- What it does: gives a patient's hand a soft, firm hold on a therapy machine for long sessions.
- It sits on an aluminium core, 15.5 mm across and 110 mm long, between two flat steel ears that touch the core's ends.
- It must not turn or creep on the core under 60 N from the hand.
- Adult hands, often weak, close round it.
- It is wiped with disinfectant after each patient, and must come off for replacement once the core is unscrewed.
- The yearly need is 400.

A plain sleeve is enough, so I saw it from extruded EPDM tube. That needs no mould, and EPDM stands up to alcohol-based wipes.

The bore is 14 mm on a 15.5 mm core. The bore of extruded rubber tube commonly varies by about ±0.5 mm, so the rubber is stretched by 7 to 15%, which grips the core without adhesive. With a 15 mm bore not every sleeve would grip: at 15.5 mm it is not stretched at all and can turn on the core. The sleeve is pushed on wet with alcohol, which dries away; a worn one can be pulled off the same way, or slit. Whether this holds 60 N with a wet core is to be tested.

The wall is 5.5 mm, which makes the outside 25 mm, or about 26 mm once stretched over the core: thick enough to feel soft, and small enough for a weak hand to close on. The sleeve is sawn to 108 mm; the stretch draws it about 2 mm shorter, which leaves about 2 mm to each ear, so it does not rub there and the saw cut needs no close tolerance.

The part in CadQuery (millimetres):

```python
"""Hand grip."""

import cadquery as cq

GRIP_D = 25
GRIP_WALL = 5.5  # leaves a bore of 14, which the 15.5 core stretches even at the tube's upper limit
GRIP_L = 108

result = (
    cq.Workplane("XY")
    .circle(GRIP_D / 2)
    .circle(GRIP_D / 2 - GRIP_WALL)
    .extrude(GRIP_L)
)
```
